- Shields the back of an encoder board at the inner end of a rover's wheel drive, inside a sealed body.
- Datum: the board's back face, on the drive's axis.
- Board: 36 across, with two M2.5 screws at radius 14.75 on its x axis. They pass through cover and board into the drive.
- The board's plug, 8 x 4, stands 5.4 high at y = 7, and its lead leaves along the axis.
- The board's back is bare, with live solder points; nothing may press on its middle.
- Cover and screw heads together may stand 9 high.
- No load except the screws and the shock of 1.5 m falls.
- 18 a year are needed.

Nothing pulls on this cap, so it can be plastic, and an insulator is safer against bare solder joints. At 18 a year I print it in PA12 powder, which needs no tool.

It is a disc 36 across, flush with the board, and 5.4 high, level with the plug. A pocket 23 across and 3.9 deep keeps off the board's middle and leaves a 1.5 mm end wall. The remaining rim is 6.5 wide, enough for the 2.9 mm screw holes with 1.8 mm of material on either side, and it presses the board down all round. With 2.5 mm screw heads the stack is 7.9 high.

A slot of 9 x 5 runs right through at the plug, with 0.5 mm of play per side. The lead can then be unplugged without taking the cover off. The outer edge has a 0.5 mm chamfer.

The model, in CadQuery:

```python
"""Encoder cover. The board's back face is z = 0, and the cover stands out from it towards -z."""

import math
import cadquery as cq

CLEAR = {2: 2.4, 2.5: 2.9, 3: 3.4, 4: 4.5, 5: 5.5, 6: 6.6, 8: 9}
ENCODER_D = 36
ENCODER_ROOM = 23
ENCODER_SCREW_R = 14.75
ENCODER_COVER = 5.4
ENCODER_LEAD_R = 7


def polar(r, angles):
    return [(r * math.cos(math.radians(a)), r * math.sin(math.radians(a))) for a in angles]


ENCODER_HOLES = polar(ENCODER_SCREW_R, (0, 180))

cover = (
    cq.Workplane("XY")
    .circle(ENCODER_D / 2)
    .extrude(-ENCODER_COVER)
    .faces("<Z")
    .edges()
    .chamfer(0.5)
    .faces(">Z")
    .workplane(origin=(0, 0, 0))
    .circle(ENCODER_ROOM / 2)
    .cutBlind(-(ENCODER_COVER - 1.5))
    .moveTo(0, ENCODER_LEAD_R)
    .rect(9, 5)
    .cutBlind(-ENCODER_COVER)
    .pushPoints(ENCODER_HOLES)
    .hole(CLEAR[2.5])
)

result = cover
```
